Rain and hose splash must stay out of an electrics box that is opened for service. What seals its lid?

The lid is flat, 236 × 190 mm, with 9 mm corner radii. The opening below it is 200 × 154 mm with 12 mm radii, on the same centre. Eight M5 screws hold the lid, at the corners and mid-sides of a 218 × 172 mm rectangle. Round each screw stands a metal sleeve, 8 mm across and 2 mm high, which stops the lid 2 mm above the box. The seal must stay with the lid when it is lifted, and survive repeated opening. Two lids a machine, 100 seals a year.

The sleeves fix the closed gap at 2 mm, so the free thickness is the real choice. Closed-cell foam of 3 mm is squeezed by a third. That presses it against both faces, and the screws cannot crush it further.

The ring uses the whole 18 mm between the opening and the lid's edge. The screws run down its middle, with 5 mm of foam on either side of each hole. The holes are 7.7 mm for the 8 mm sleeves, so the foam grips them and no water creeps in round their outside. The foam cannot close the way inside a sleeve, along the screw and through its open nut into the box. Non-setting sealant under each screw's head does that, and is renewed each time the lid is closed.

It is laser cut in one piece, without corner joints that could leak. At 100 a year a cutting die isn't needed. Its flat upper face is glued to the lid.

The part in CadQuery (millimetres):

```python
"""Hatch gasket. Closed-cell foam, drawn at its free thickness."""

import cadquery as cq

HATCH_W = 236
HATCH_L = 190
HATCH_RIM = 18
GASKET_T = 3
LIMITER_D = 8
HATCH_HOLES = [(i * (HATCH_W - HATCH_RIM) / 2, j * (HATCH_L - HATCH_RIM) / 2) for i in (-1, 0, 1) for j in (-1, 0, 1) if i or j]


def hatch_opening(depth):
    return (
        cq.Workplane("XY")
        .rect(HATCH_W - 2 * HATCH_RIM, HATCH_L - 2 * HATCH_RIM)
        .extrude(-depth)
        .edges("|Z")
        .fillet(12)
    )


gasket = (
    cq.Workplane("XY")
    .rect(HATCH_W, HATCH_L)
    .extrude(-GASKET_T)
    .edges("|Z")
    .fillet(HATCH_RIM / 2)
    .cut(hatch_opening(GASKET_T))
    .pushPoints(HATCH_HOLES)
    .circle(LIMITER_D / 2 - 0.15)
    .cutBlind(-GASKET_T)
)

result = gasket
```
